On a trailer's steered front frame, this plate carries the ball-bearing turntable and limits the steering. Datum: the steering axis, at the plate's underside, x forward.

- It lies on two steel cross tubes, 100 mm wide, centred at x = ±320. Side rails begin at y = ±490.
- Turntable's lower ring: 640 outside, 524 inside, 8 mm flange, six M12 screws on 600 mm, at 30° and every 60° from there.
- The upper ring is screwed on from below, by M12 heads on a 440 mm circle.
- A 40 mm peg hangs from the trailer through the plate's level, 390 mm from the axis at +y. Steering must stop at 17° each way, with up to 23 kN on the peg.
- The turntable brings down 44 kN over bumps.
- Mud and rain. 100 a year.

One flat plate does three jobs here: it seats the turntable, lets a spanner through and stops the steering.

Its middle is open to 490 mm. That passes the upper ring's screw heads, which reach 461 mm across, and still leaves a 17 mm ledge inside the lower ring. The plate reaches x = ±355, so it lies on 85 mm of each cross tube, and y = ±440, clear of the rails.

The stop is a curved slot, 42 mm wide, on the 390 mm radius. The peg has 1 mm at each side on its way and meets a rounded end at 17°. There, 23 kN on 40 × 12 mm press with 48 MPa. Outside the slot 29 mm of plate remain.

S355 of 12 mm gives the M12 screws a thread as deep as their diameter. Outline, opening and slot are laser-cut, the six holes are drilled and tapped in a jig, and the plate is welded on and painted.

The model, in CadQuery:

```python
"""Bogie plate."""

import math
import cadquery as cq


def polar(r, degrees):
    return r * math.cos(math.radians(degrees)), r * math.sin(math.radians(degrees))


BOGIE_CROSS = 320
STEER = 17
STEER_OUTER = (600, 6)
PEG_R = 390
PEG_D = 40
RING_PLATE_T = 12


def arc_slot(r, width, start, end):
    """A round-ended slot along an arc about the origin, as a closed wire."""
    inner, outer = r - width / 2, r + width / 2
    (x0, y0), (dx0, dy0) = polar(r, start), polar(width / 2, start - 90)
    (x1, y1), (dx1, dy1) = polar(r, end), polar(width / 2, end + 90)
    middle = (start + end) / 2
    return (
        cq.Workplane("XY")
        .moveTo(*polar(outer, start))
        .threePointArc(polar(outer, middle), polar(outer, end))
        .threePointArc((x1 + dx1, y1 + dy1), polar(inner, end))
        .threePointArc(polar(inner, middle), polar(inner, start))
        .threePointArc((x0 + dx0, y0 + dy0), polar(outer, start))
        .close()
    )


plate = (
    cq.Workplane("XY")
    .box(2 * (BOGIE_CROSS + 35), 2 * 440, RING_PLATE_T, centered=(True, True, False))
    .edges("|Z")
    .chamfer(120)
)

bores = cq.Workplane("XY").circle(490 / 2).extrude(RING_PLATE_T)

diameter, count = STEER_OUTER
bolts = (
    cq.Workplane("XY")
    .polarArray(diameter / 2, 180 / count, 360, count)
    .circle(12 / 2)
    .extrude(RING_PLATE_T)
)

# its ends stop the steering
slot = arc_slot(PEG_R, PEG_D + 2, 90 - (STEER - 0.1), 90 + (STEER - 0.1)).extrude(RING_PLATE_T)

result = plate.cut(bores).cut(bolts).cut(slot)
```
